A sack truck carries a 100 kg robot on two long members, 360 mm apart, and we need both of them, one pair a year. Measured back from the toe plate at the front end, the robot rests on pads at 38 and 836 mm, with 230 and 260 N on them, and its body ends at 862 mm. The wheel axle lies at 131 mm, 155 mm below the member's centre line, on a bracket welded on between 27 and 247 mm; three cross bars are welded underneath at 317, 587 and 857 mm. The wheels are 260 mm across. At rest the truck slopes down 11° to the rear, and its stretch-on grips, made for 27 mm round tube and 126 mm long, touch the floor. It is used indoors and on loading ramps.

The grips settle the outside diameter, so I take 26.9 mm steel tube, which welds readily to plate and bars. With the grips on the floor, each carries about 168 N. The rear pad lies 315 mm ahead of that point, measured level, so the bending moment there is 53 N·m. A 2 mm wall has a section modulus of 907 mm³, and the stress is 58 MPa, which leaves room for bumps.

The tube runs straight for 977 mm, past the end of the robot. One bend then turns it down by 20°, and 185 mm of straight tube takes the grip. Left straight at 11°, it would need about 330 mm more to reach the floor. The bend's 80 mm radius is three diameters, which is easy on a 2 mm wall. A single bend in one plane also makes left and right pieces the same.

CAD program (CadQuery, mm):

```python
"""Truck pipe. From the toe plate, at the origin, back to the handle.
TOE_X, TRUCK_AXLE, HANDLE_X, PIPE_Z and KNEE count from the middle of the robot."""

import math
import cadquery as cq

PAD_T = 3  # rubber, between robot and pipe
HEIGHT = 228
TILT = 11
PIPE_D = 26.9
PIPE_WALL = 2
PIPE_R = 80
PIPE_Z = -HEIGHT / 2 - PAD_T - PIPE_D / 2
TOE_X = 437
TRUCK_AXLE = (306, -285)
TRUCK_TYRE_D = 260
HANDLE_X, HANDLE_DROP = -540, 20  # where the handles bend down
GRIP_D = 36
GRIP_END = 4
GRIP_ROUND = 6
SIN_TILT, COS_TILT = math.sin(math.radians(TILT)), math.cos(math.radians(TILT))
CENTRE_H = TRUCK_TYRE_D / 2 - TRUCK_AXLE[0] * SIN_TILT - TRUCK_AXLE[1] * COS_TILT
DROP = math.radians(HANDLE_DROP)
KNEE = (HANDLE_X - PIPE_R * math.sin(DROP), PIPE_Z - PIPE_R * (1 - math.cos(DROP)))
SLOPE = math.radians(HANDLE_DROP + TILT)  # the handles are as long as it takes for their grips to reach the floor
HANDLE_L = (CENTRE_H + KNEE[0] * SIN_TILT + KNEE[1] * COS_TILT - GRIP_ROUND - (GRIP_D / 2 - GRIP_ROUND) * math.cos(SLOPE)) / math.sin(SLOPE) + GRIP_ROUND - GRIP_END

path = (
    cq.Workplane("XZ")
    .lineTo(HANDLE_X - TOE_X, 0)
    .tangentArcPoint((KNEE[0] - TOE_X, KNEE[1] - PIPE_Z), relative=False)
    .polarLine(HANDLE_L, 180 + HANDLE_DROP)
)
pipe = (
    cq.Workplane("YZ")
    .circle(PIPE_D / 2)
    .circle(PIPE_D / 2 - PIPE_WALL)
    .sweep(path)
)

result = pipe
```
